This wall closes the left of an outdoor transformer cabinet, carries the cover and takes both conduits. Heights are from its lower edge; "ahead" is from mid-depth toward the front.
- Cover rests on it at 794.5; M6 screws at 769, 140 ahead and behind.
- Front and rear panels, inner faces 423 apart: M6 screws 21 in from the wall's outer face, at 51, 313, 575 and 695.
- Rain hoods: M6 at 714, 183 ahead and behind.
- Floor rim inside: M6 at 14, at the middle and 150 each way.
- Conduit hubs: 44 mm holes 105 ahead, at 96 and 164.
- Earth bar: two M6 studs at 294, 76 and 168 ahead.
- Wire supports: M5 studs 181 ahead at 264 and 379, and 150 ahead at 101 and 133.
- One spare 1/2 in conduit entry (22 mm), closed until needed, near the front; it must bear a 250 N push.
- Rain outside; screws driven from outside. 2,000 a year.

A flat wall would need separate corner posts to carry the panels. Folding a 35 mm flange along the front and rear edges gives the screws their seat and stiffens the sheet. The part is then one channel, 794.5 high and 423 deep, in 1.52 mm DC01, turret-punched, folded and powder-coated.

Twelve 8.7 mm holes take clinch nuts: eight in the flanges, and four in the wall for hoods and cover. The three floor screws pass through 8 mm holes, which give an M6 screw room for the tolerance of the folds. Supports and earth bar hang on flush clinch studs in 5 and 6 mm holes, so nothing stands proud outside.

The spare entry is a knockout, 165 ahead and 54 up. Its slug is pushed 0.9 mm inward and hangs on three ties, 3 mm wide and 0.62 thick. Spaced evenly, they keep it from swivelling under a push at its rim. Powder seals the cut.

The part in FreeCAD (millimetres):

```python
"""Left side."""

import FreeCAD as App
import Part
from FreeCAD import Vector

SHEET, SHEET_R = 1.52, 1.6  # enclosure steel and its inside bend radius
PLATE = 3.42  # steel of feet, rails, clamps and brackets
M5 = 5
M6 = 6
CASE_HOLE = 8  # under the heads of the case screws; it takes up the tolerance of the bends
CLINCH_HOLE = 8.7
HEIGHT = 882
CASE_W, CASE_D = 574, 423  # over the sides and their flanges
FOOT_H = 86
SIDE_H, SIDE_FLANGE = HEIGHT - SHEET - FOOT_H, 35
SIDE_SCREW_Y, SIDE_SCREW_Z = (-150, 0, 150), 100
SCREW_X, SCREW_Z, SCREW_PITCH = 266, 137, 262
FLANGE_GAUGE = CASE_W / 2 - SCREW_X
EDGE_SCREW_Z = [SCREW_Z + k * SCREW_PITCH for k in range(3)]
GRILLE_SCREW_Z = 781
HOOD_SCREW_Y, HOOD_SCREW_Z = 183, 800
COVER_SCREW_Y = 140
COVER_SCREW_Z = 855
ENTRY_D, ENTRY_Y, SUPPLY_Z, LOAD_Z = 44, 105, 250, 182
LEFT_KNOCKOUTS = ((-165, 140, 22),)  # 1/2 in, for the earth electrode's conductor
KNOCKOUT_H, KNOCKOUT_CUT = 0.9, 0.1  # a slug is sheared right through but for its ties
KNOCKOUT_TIES, KNOCKOUT_TIE = 3, 3  # evenly spaced, so that the slug cannot swivel: it bears 250 N anywhere on its face
EARTH_BAR_Y = -122
EARTH_BAR_Z = 380
EARTH_STUD_PITCH = 92
SUPPLY_LANE_Y = 193  # the supply wires rise in this plane, clear of the panel, the tips of its screws and the coils
WIRE_CLIP, SUPPLY_CLEAT, LOAD_CLEAT = (7, 12, 4.4, 278), (15, 16, 6.7, 293), (22, 19.5, 8.4, 301)  # each bore is a little under what it grips
CLIP_BAND = 0.8
CLIP_LINER = 1.5
CLIP_Y = SUPPLY_LANE_Y - WIRE_CLIP[1]
LEFT_CLIP_Z = (350, 465)
CLEAT_Y = 150
CLEAT_STUD_PITCH = 32
CLEAT_H = SUPPLY_Z - LOAD_Z + (LOAD_CLEAT[0] - SUPPLY_CLEAT[0]) / 2 + PLATE  # each bundle lies level with its hub
CLEAT_Z = SUPPLY_Z - SUPPLY_CLEAT[0] / 2 - CLIP_LINER - CLIP_BAND - CLEAT_H / 2
RIGHT = Vector(1, 0, 0)

# each place is a point and the way into the sheet
SIDE_NUTS = [(Vector(FLANGE_GAUGE, t * CASE_D / 2, z - FOOT_H), Vector(0, -t, 0)) for t in (-1, 1) for z in (*EDGE_SCREW_Z, GRILLE_SCREW_Z)]
SIDE_NUTS += [(Vector(0, t * y, z - FOOT_H), RIGHT) for t in (-1, 1) for y, z in ((HOOD_SCREW_Y, HOOD_SCREW_Z), (COVER_SCREW_Y, COVER_SCREW_Z))]
LEFT_STUDS = [(Vector(0, -y, z - FOOT_H), RIGHT) for y, heights in ((CLIP_Y, LEFT_CLIP_Z), (CLEAT_Y, [CLEAT_Z + s * CLEAT_STUD_PITCH / 2 for s in (-1, 1)])) for z in heights]


def bend_edges(shape, x):
    """The upright edges at that x."""
    return [e for e in shape.Edges if e.BoundBox.ZLength > SIDE_H / 2 and abs(e.CenterOfMass.x - x) < 0.001]


def side_panel(studs, knockouts):
    """A side with its flanges toward +x."""
    outer, inner = CASE_D / 2, CASE_D / 2 - SHEET
    section = Part.makePolygon([
        Vector(0, -outer, 0),
        Vector(SIDE_FLANGE, -outer, 0),
        Vector(SIDE_FLANGE, -inner, 0),
        Vector(SHEET, -inner, 0),
        Vector(SHEET, inner, 0),
        Vector(SIDE_FLANGE, inner, 0),
        Vector(SIDE_FLANGE, outer, 0),
        Vector(0, outer, 0),
        Vector(0, -outer, 0),
    ])
    side = Part.Face(section).extrude(Vector(0, 0, SIDE_H))
    side = side.makeFillet(SHEET_R + SHEET, bend_edges(side, 0))
    side = side.makeFillet(SHEET_R, bend_edges(side, SHEET))

    side = side.cut([Part.makeCylinder(CASE_HOLE / 2, SHEET, Vector(0, y, SIDE_SCREW_Z - FOOT_H), RIGHT) for y in SIDE_SCREW_Y])

    for y, z, d in knockouts:
        centre = Vector(0, y, z - FOOT_H)
        depth = KNOCKOUT_H + SHEET
        side = side.cut(Part.makeCylinder(d / 2, KNOCKOUT_H, centre, RIGHT))
        side = side.fuse(Part.makeCylinder(d / 2, SHEET, centre + RIGHT * depth, -RIGHT))
        # the cut round the slug, which the powder seals
        ring = Part.makeCylinder(d / 2, depth, centre, RIGHT)
        ring = ring.cut(Part.makeCylinder(d / 2 - KNOCKOUT_CUT, depth, centre, RIGHT))
        tie = Part.makeBox(depth, KNOCKOUT_TIE, d / 2, centre + Vector(0, -KNOCKOUT_TIE / 2, d / 4))
        ring = ring.cut([tie.rotated(centre, RIGHT, k * 360 / KNOCKOUT_TIES) for k in range(KNOCKOUT_TIES)])
        side = side.cut(ring)

    for places, d in ((SIDE_NUTS, CLINCH_HOLE), (studs, M5)):
        side = side.cut([Part.makeCylinder(d / 2, SHEET, point, way) for point, way in places])
    return side


side = side_panel(LEFT_STUDS, LEFT_KNOCKOUTS)
holes = [Part.makeCylinder(ENTRY_D / 2, SHEET, Vector(0, -ENTRY_Y, z - FOOT_H), RIGHT) for z in (SUPPLY_Z, LOAD_Z)]
holes += [Part.makeCylinder(M6 / 2, SHEET, Vector(0, EARTH_BAR_Y + s * EARTH_STUD_PITCH / 2, EARTH_BAR_Z - FOOT_H), RIGHT) for s in (-1, 1)]

result = side.cut(holes)
Part.show(result)
```
